When a sweeper's brush arm hits a post, its swing actuator must give way and come back. This part makes that possible: it turns on a fixed 12 mm pin and joins the actuator to a centring spring link. The link's pin lies 78 mm from the pivot. The actuator's pin is also 78 mm from the pivot, 40° round from the first. All three pins sit in forks with a 16 mm gap. The part swings 20° either way, and the post that carries its pivot has a flat face 23 mm from the pivot, on the side away from the other pins. Forces reach 2 kN at the actuator. Road spray reaches it. Yearly number: 400.

Three parallel pins in equal forks call for one flat plate. S355 of 15 mm fills the 16 mm forks with 0.5 mm to spare on each side and keeps the pressure on a pin to 2,000 N / (12 × 15) = 11 MPa.

Bars 24 mm wide join the pivot to the spring's eye and that eye to the actuator's, 53 mm away. The two outer forces largely oppose each other, so most of the load passes straight between those eyes, and bending stays near 30 MPa while the rocker is centred. Eyes of 17 mm radius leave 6 mm to the post at the pivot. The outline is cut by laser and the holes are reamed to 12.2 mm. Being flat, the same piece turned over serves the other side of the vehicle.

The part in CadQuery (millimetres):

```python
"""Rocker."""

import math
import cadquery as cq

LUG = 15
PIN_HOLE = 12.2
ROCKER_R = 78
ROCKER_ANGLE = 220
LINK_EYE_R = 17


def polar(r, angle):
    return r * math.cos(math.radians(angle)), r * math.sin(math.radians(angle))


ROCKER_PINS = {"pivot": (0, 0), "spring": (-ROCKER_R, 0), "actuator": polar(ROCKER_R, ROCKER_ANGLE)}

pins = list(ROCKER_PINS.values())
part = cq.Workplane("XY").pushPoints(pins).circle(LINK_EYE_R).extrude(LUG / 2, both=True)

for (ax, ay), (bx, by) in zip(pins, pins[1:]):
    length = math.hypot(bx - ax, by - ay)
    angle = math.degrees(math.atan2(by - ay, bx - ax))
    arm = (
        cq.Workplane("XY")
        .center((ax + bx) / 2, (ay + by) / 2)
        .slot2D(length + 24, 24, angle)
        .extrude(LUG / 2, both=True)
    )
    part = part.union(arm)

result = part.faces(">Z").workplane(origin=(0, 0, 0)).pushPoints(pins).hole(PIN_HOLE)
```
